Lower body of a toy robot, 60,000 a year. Datum: floor under the axle, mid-plane; y runs back, mm.
- Gearboxes: two, 18.6 wide, at x ±21; y −22.6 to 12.8 from z 25.2 up, back to y 24 from z 47 to 74; a 2.2 screw enters each from outside at y −17.6, z 69.
- Axles: 6 across, at y 0, z 38; wheels start at x ±40.
- Battery box: stands at z 21, screws at (±15, 76). Cells leave downward, x ±26.7, y 13.1 to 71.7; the floor shuts in the contact plates at x ±28. A door closes this from below; M3 screw at (0, 8.5).
- Tail roller: 16 across, 7.6 wide, on a knurled 2 mm pin at y 80, z 8.
- Upper body: hooks 8 wide at y −26.5, z 56.5 and y 14, z 63; screws at (±24, −33), entering at z 23.
- Speaker: 28 across, centred at z 36.5, back to y −39. With the upper body's screw lugs it needs x ±29 free ahead of y −35, above z 20; only the lugs' seats may stand there, up to z 23.
- Key cover: screws at (±26, 81, 32), 50 degrees off vertical.
- Load: 650 g robot falling 750 mm.

Gearboxes and battery box drop in from above, so this is an open ABS tub, moulded with 2 mm walls, up to 72 mm wide and about 125 mm long. The sides rise to 77.5 mm in an arch over the axle, which brings wall to the gearbox screws and the hooks.

Ribs cut to the gearbox's outline cradle each case, so one screw is enough to hold it. The axle holes are 6.5 mm: the shaft runs free, and the wall catches it after 0.25 mm in a knock. The hook windows are 8.6 mm wide. There are two a side, one for each hook; a third, lower down, would have none to take.

Just ahead of the axle the floor steps up from 13 to 19 mm, which makes a recess for the door. Two cheeks carry the roller's pin in 1.95 mm holes, one of which grips its knurl; the cheeks end 3 mm above the ground. Side cores form the cross holes. The two slanted screw holes lie across every pull, so they are drilled after moulding.

The part in build123d (millimetres):

```python
"""Chassis."""

import math
from functools import cache
from build123d import *

WALL = 2
DRAFT, RIB_DRAFT = 1, 0.7
SMALL, LARGE = 2.2, 2.6  # thread-forming screws
PILOT = {SMALL: 1.8, LARGE: 2.1}
CLEAR = {SMALL: 2.5, LARGE: 2.9}
AXLE_Z = 38
AXLE_D = 6
TAIL_Y, TAIL_R, TAIL_W = 80, 8, 7
GEARBOX_X = 21
CASE_HALF = 9.3
CASE_LOW, CASE_TOP, CASE_FRONT, CASE_REAR = -12.8, 36, -22.6, 24
CASE = [(CASE_FRONT, CASE_LOW, 4), (12.8, CASE_LOW, 12.7), (12.8, 2.5, 2), (CASE_REAR, 9, 3), (CASE_REAR, CASE_TOP, 2.5), (CASE_FRONT, CASE_TOP, 5)]
CASE_SCREWS = [(-17, -7.2), (-9.5, 32.4), (14.1, 10.4)]
MOUNT_AT = (-17.6, 31)
PIN_L = 16
SLOPE = 50  # of the tail
SEAM = [(-40.5, 0), (-40.5, 77.5, 39), (43, 77.5, 85), (43 + 77.5 / math.tan(math.radians(SLOPE)), 0)]  # wheel arch and tail, where the shell meets the chassis
CHASSIS_HALF, CHASSIS_FRONT, CHASSIS_REAR = 35, -39.5, 85
KEEL, FLOOR = 13, 19
UNDERSIDE = [(-44, 21), (-27, KEEL, 12), (36, KEEL, 40), (69, FLOOR), (90, FLOOR), (90, 90), (-44, 90)]
RECESS_Y = -2  # the floor steps up here for the battery door
CORNER_TOP = 49  # the front wall's corners end blunt here, before the seam thins them
TAIL_EAR = (78, 20)
TAIL_HOLE = 1.95  # for a 2 mm axle with a knurl of 2.2
FRONT_LUG = (24, -33, 23)  # screws into the torso front
SNAPS = [(-26.5, 56.5), (14, 63)]  # y and z at which the shell's hooks catch in windows of the chassis
TAB_W = 8
WINDOW_H = 5.5
SNAP_ROOM = 0.25  # between a hook's barb and the top of its window
CELL_PITCH = 14.6
CELL_Y = 20.5
BAY_WALL = 1.6
OPENING_HALF = 27  # the chassis's floor reaches under the contacts and shuts them in
CELL_YS = [CELL_Y + i * CELL_PITCH for i in range(4)]
BAY_Y = (CELL_YS[0] - CELL_PITCH / 2 - 0.1, CELL_YS[-1] + CELL_PITCH / 2 + 0.1)
BAY_SCREWS = [(-15, 76), (15, 76)]
DOOR_SCREW_Y = 8.5
DOOR_CLEAR = 3.4
BOARD_AT = (67.6, 51.3)
COVER_LOW = -2
COVER_SCREWS, COVER_PILOT = [(-26, -23.8), (26, -23.8)], 5.5
SIDE = Plane.YZ  # sketches in y and z, extruded along +x
BOARD = Plane((0, *BOARD_AT), x_dir=(-1, 0, 0), z_dir=(0, math.sin(math.radians(SLOPE)), math.cos(math.radians(SLOPE))))
CUT = Mode.SUBTRACT
KEEP = Mode.INTERSECT


def lean(height, draft=DRAFT):
    return abs(height) * math.tan(math.radians(draft))


def rect(x0, x1, y0, y1, r=0):
    return [(x0, y0, r), (x1, y0, r), (x1, y1, r), (x0, y1, r)]


def outline(corners, grow=0):
    """A closed wire through corners (x, y) or (x, y, radius), offset outward by grow."""
    points = [Vector(c[0], c[1]) for c in corners]
    turn = math.copysign(1, sum(a.cross(b).Z for a, b in zip(points, points[1:] + points[:1])))
    runs = []
    for i, p in enumerate(points):
        a, b = (p - points[i - 1]).normalized(), (points[(i + 1) % len(points)] - p).normalized()
        p = p + (a + b).cross(Vector(0, 0, turn)) * (grow / (1 + a.dot(b)))
        if len(corners[i]) > 2 and corners[i][2]:
            r = max(corners[i][2] + grow * turn * math.copysign(1, a.cross(b).Z), 0.2)
            half = math.acos(a.dot(b)) / 2
            runs.append((p - a * r * math.tan(half), p + (b - a).normalized() * r * (1 / math.cos(half) - 1), p + b * r * math.tan(half)))
        else:
            runs.append((p,))
    edges = []
    for run, after in zip(runs, runs[1:] + runs[:1]):
        edges += [Edge.make_three_point_arc(*run)] if len(run) > 1 else []
        edges.append(Edge.make_line(run[-1], after[0]))
    return Wire(edges)


def lofted(sections, on=Plane.XY, ruled=True):
    """A solid through (height, wire) sections."""
    return Solid.make_loft([on.offset(h) * wire for h, wire in sections], ruled)


def pad(corners, z0, z1, draft=DRAFT, on=Plane.XY, grow=0):
    """An outline at z0, extruded to z1 and narrowing by its draft."""
    if not draft:
        return Solid.extrude(on.offset(z0) * Face(outline(corners, grow)), on.z_dir * (z1 - z0))
    return lofted([(z0, outline(corners, grow)), (z1, outline(corners, grow - lean(z1 - z0, draft)))], on)


def across(corners, x0=-60, x1=60, grow=0):
    """A side outline extruded along x."""
    return pad(corners, x0, x1, 0, SIDE, grow)


def block(x0, x1, y0, y1, z0, z1):
    return pad(rect(x0, x1, y0, y1), z0, z1, 0)


def turned(corners, at=(0, 0), on=Plane.XY):
    """A section of (radius, height) corners, revolved."""
    return on * Pos(*at) * Solid.revolve(Plane.XZ * Face(outline(corners)), 360, Axis.Z)


def post(at, d, z0, z1, draft=0, on=Plane.XY):
    """A round post or hole, d across at z0."""
    return turned([(0, z0), (d / 2, z0), (d / 2 - lean(z1 - z0, draft), z1), (0, z1)], at, on)


def mirrored(part):
    return part.mirror(Plane.YZ)


def pair(part):
    return [part, mirrored(part)]


def common(first, *others):
    for other in others:
        first = Compound(list(first.intersect(other).solids()))
    return first


def less(first, *others):
    return Compound(list(Compound(first.solids()).cut(*others).solids()))


CHASSIS_PLAN = rect(-CHASSIS_HALF, CHASSIS_HALF, CHASSIS_FRONT, CHASSIS_REAR, 3)
SPEAKER_GAP = rect(-29, 29, -50, -35)


@cache
def chassis_form(inset=0):
    tub = common(pad(CHASSIS_PLAN, KEEL - 1, 85, -RIB_DRAFT, grow=-inset), across(UNDERSIDE, grow=-inset))
    half = CHASSIS_HALF - WALL + 0.2 if not inset else 50
    return less(tub, pad(rect(-half, half, RECESS_Y - inset, 99), FLOOR + inset, 5, -DRAFT))


def cover_boss(at):
    """Where a screw of the key cover enters the chassis."""
    return BOARD * Pos(*at, COVER_LOW)


def chassis_holes():
    """Holes across the pull, on the left: windows, axle journal, ear, the gearbox's screw and the tail wheel's axle."""
    windows = [across(rect(y - TAB_W / 2 - 0.3, y + TAB_W / 2 + 0.3, z - WINDOW_H, z + SNAP_ROOM), 31, 45) for y, z in SNAPS]
    return [*windows, post((0, AXLE_Z), AXLE_D + 0.5, 31, 45, on=SIDE), post(TAIL_EAR, 5, 33.9, 45, on=SIDE), post((MOUNT_AT[0], AXLE_Z + MOUNT_AT[1]), CLEAR[SMALL], 31, 45, on=SIDE), post((TAIL_Y, TAIL_R), TAIL_HOLE, 0, 45, on=SIDE)]


@cache
def chassis_blank():
    """The chassis as moulded."""
    top = FLOOR + WALL
    lx, ly, lz = FRONT_LUG
    with BuildPart() as chassis:
        add(chassis_form())
        add(pair(common(post(TAIL_EAR, 12, 30, 40, on=SIDE), pad(rect(33.35, 40, 60, 90), KEEL - 1, FLOOR + 0.5, -2), pad(CHASSIS_PLAN, KEEL - 1, 30, -RIB_DRAFT, grow=-0.05))))  # ears
        add(chassis_form(WALL), mode=CUT)
        add(across(SEAM), mode=KEEP)
        add(pad(SPEAKER_GAP, 19.8, 70, -DRAFT), mode=CUT)
        add(pad(SPEAKER_GAP, CORNER_TOP, 70, -RIB_DRAFT, grow=4.2), mode=CUT)
        # seats of the gearboxes
        seat = across([(y, z + AXLE_Z, r) for y, z, r in CASE], grow=0.05)
        for side in (1, -1):
            ribs = [pad(rect(side * x - 0.85, side * x + 0.85, CASE_FRONT - 2.4, 10), KEEL + 1, 31, 0.6) for x in (GEARBOX_X - 5, GEARBOX_X + 5)]
            add([common(less(rib, seat), chassis_form(1)) for rib in ribs])
        inner, outer = GEARBOX_X - CASE_HALF - 0.1, GEARBOX_X + CASE_HALF + 0.1
        add(pair(common(pad(rect(inner - 1.7, inner + 0.1, CASE_SCREWS[0][0] + 3.5, -5.5), KEEL + 1, 34, 0.6), chassis_form(1))))  # behind the screw heads' way down
        add(pair(common(pad(rect(outer - 0.15, CHASSIS_HALF - 0.5, -11, -9), KEEL + 1, 52, 0.6), chassis_form(1))))
        # screws into the torso front
        add(pair(common(post((lx, ly), 8.4, lz, KEEL, -DRAFT), chassis_form(1))))
        add(pair(post((lx, ly), 5, lz - WALL, 10, -DRAFT)) + pair(post((lx, ly), CLEAR[SMALL], 10, 30)), mode=CUT)
        # battery window
        add(block(-OPENING_HALF, OPENING_HALF, *BAY_Y, FLOOR - 1, top + 0.5), mode=CUT)
        add([post(at, CLEAR[LARGE], FLOOR - 1, top + 1) for at in BAY_SCREWS] + [post((0, DOOR_SCREW_Y), DOOR_CLEAR, FLOOR - 1, top + 1)], mode=CUT)
        # fork of the tail wheel
        cheek = [(TAIL_Y - 6.2, FLOOR + 1), (TAIL_Y - 5.2, 3, 4.2), (TAIL_Y + 4.3, 3, 4.2), (TAIL_Y + 4.8, FLOOR + 1)]
        add(pair(common(across(cheek), pad(rect(TAIL_W / 2 + 0.45, PIN_L / 2 - 0.6, 60, 99), FLOOR + 1, 0, 0.7))))
        add([part for hole in chassis_holes() for part in pair(hole)], mode=CUT)
        # posts of the key cover
        for at in COVER_SCREWS:
            x, y, _ = cover_boss(at).position
            add(common(pad(rect(x - 2.3, x + 2.3, BAY_Y[1] + BAY_WALL + 0.6, CHASSIS_REAR - 1), top - 1, 45, RIB_DRAFT), across(SEAM)))
    return chassis.part


r, floor = PILOT[SMALL] / 2, COVER_LOW - COVER_PILOT
with BuildPart() as chassis:
    add(chassis_blank())
    add([turned([(0, 0), (r, 0), (r, floor), (0, floor - 0.55)], at, BOARD) for at in COVER_SCREWS], mode=CUT)

result = chassis.part
```
